Please design the cover for the service opening of a robot's shoulder joint. Behind it are the drive board and its plugs.

The opening lies in a flat, slanted cut across a cast housing. The cut's rim is egg-shaped, about 152 mm long and 146 mm wide; take its curve from the casting. The opening follows the rim 10 mm further in, with a machined wall 4.5 mm deep and a short 30° lead-in. The cut's plane is the datum. The drive board's straight edge, 80 mm long, stands 1.6 mm out of it, near the opening's middle.

The cover keeps out dust and splashed oil, and takes a knock from an elbow but no working load. A fitter should open it in seconds, with nothing loose to drop into the joint. It moves with the arm, so it must not work off. 200 a year.

Opening in seconds with nothing loose rules out screws. One O-ring both seals and holds the cap. It has a 2.5 mm cord in a groove round the skirt, and the opening squeezes it to 2 mm, a fifth.

The outline is an egg and the groove is an undercut all the way round. A mould would need slides for that, so at this volume I print the cap in PA12 powder, then tumble and paint it.

The skirt reaches 4.8 mm below the cut and has 0.3 mm of play in the opening. Above it a low dome rises 13 mm. The dome's edge lies on the casting's 10 mm ledge and stops 0.3 mm inside the rim, so nothing overhangs to catch. The inside is hollowed to 8.4 mm above the cut, which clears the drive board's edge by 6.8 mm, with 1.6 mm left behind the groove. A notch at one end of the edge takes a screwdriver to pry the cap off.

The model, in CadQuery:

```python
"""Large cap."""

import math
import cadquery as cq

CORD = 2.5
SKIRT_L = 4.8

# the limb that the cap closes: it rises from START and turns at the height REACH to end at x = END
R, REACH, START, END = 90, 148, 7.5, 105
FULL = 8  # the higher, the squarer the turn
SLANT, CUT = 27, 59
CROWN, LEDGE = 13, 10


def polar(r, angle):
    return r * math.cos(math.radians(angle)), r * math.sin(math.radians(angle))


def cap_rim(steps=100):
    """The egg-shaped edge that the slanted cut leaves, as points on the cap's plane."""
    up, out = polar(1, SLANT)

    def height(x, z):
        return up * (z - REACH) - out * x - CUT

    # the limb's outermost line is a conic; it crosses the cut at first and last
    low, corner, high = height(-R, START), height(-R, REACH + R), height(END, REACH + R)
    root = math.sqrt((FULL * corner) ** 2 - low * high)
    first, last = (root - FULL * corner) / high, (-root - FULL * corner) / high
    half = []
    for k in range(steps + 1):
        t = last * (first / last) ** ((1 - math.cos(math.pi * k / steps)) / 2)
        total = 1 + 2 * FULL * t + t * t
        b0, b1, b2 = 1 / total, 2 * FULL * t / total, t * t / total
        a = (low * b0 + corner * b1 + high * b2) / (R * (out * (b0 + b1) + up * (b1 + b2))) - 1
        x = R * a * (b0 + b1) + END * b2
        z = START * b0 + (REACH - R * a) * (b1 + b2)
        y = R * math.sqrt(max(0, 1 - a * a))
        half.append(cq.Vector(x * up + (z - REACH) * out, y, 0))
    points = half + [cq.Vector(p.x, -p.y, 0) for p in half[-2:0:-1]]
    return cq.Edge.makeSpline(points, periodic=True).positions([k / 28 for k in range(28)])


rim = cap_rim()
centre = cq.Vector(sum(p.x for p in rim) / len(rim), 0, 0)


def egg(inset, z, size=1.0):
    """The cap's outline, set in and scaled."""
    inward = [cq.Vector(0, 0, 1).cross(b - a).normalized() for a, b in zip(rim[-1:] + rim[:-1], rim[1:] + rim[:1])]
    points = [centre + (p + way * inset - centre) * size + cq.Vector(0, 0, z) for p, way in zip(rim, inward)]
    edge = cq.Edge.makeSpline(points, periodic=True, parameters=list(range(len(points) + 1)))
    return cq.Wire.assembleEdges([edge])


def make_cap():
    """A low dome. Its skirt is pushed into the window, where an O-ring, squeezed by a fifth, seals and holds it."""
    rows = [polar(1, angle) for angle in range(0, 73, 6)]  # size and height, along an ellipse
    side, floor, bore = LEDGE + 0.3, LEDGE + 0.8 * CORD, LEDGE + 3.6
    cap = cq.Workplane(obj=cq.Solid.makeLoft([egg(0.3, CROWN * height / rows[-1][1], size) for size, height in rows]))
    for inset, start, end in ((side, 0.5, -0.45), (floor, -0.45, -3.75), (side, -3.75, -SKIRT_L)):
        cap = cap.union(cq.Workplane(obj=cq.Solid.extrudeLinear(egg(inset, start), [], cq.Vector(0, 0, end - start))))
    hollow = cq.Solid.makeLoft(
        [egg(bore - 1.7, -SKIRT_L - 0.5), egg(bore, 1.2 - SKIRT_L), egg(bore, -0.5), egg(bore, 0.8 * CROWN - 2, 0.7)], True)
    cap = cap.cut(cq.Workplane(obj=hollow))
    notch = cq.Workplane("XY").box(8, 8, 1.6).translate((min(p.x for p in rim), 0, 0))
    return cap.cut(notch)  # notch for prying it off


result = make_cap()
```
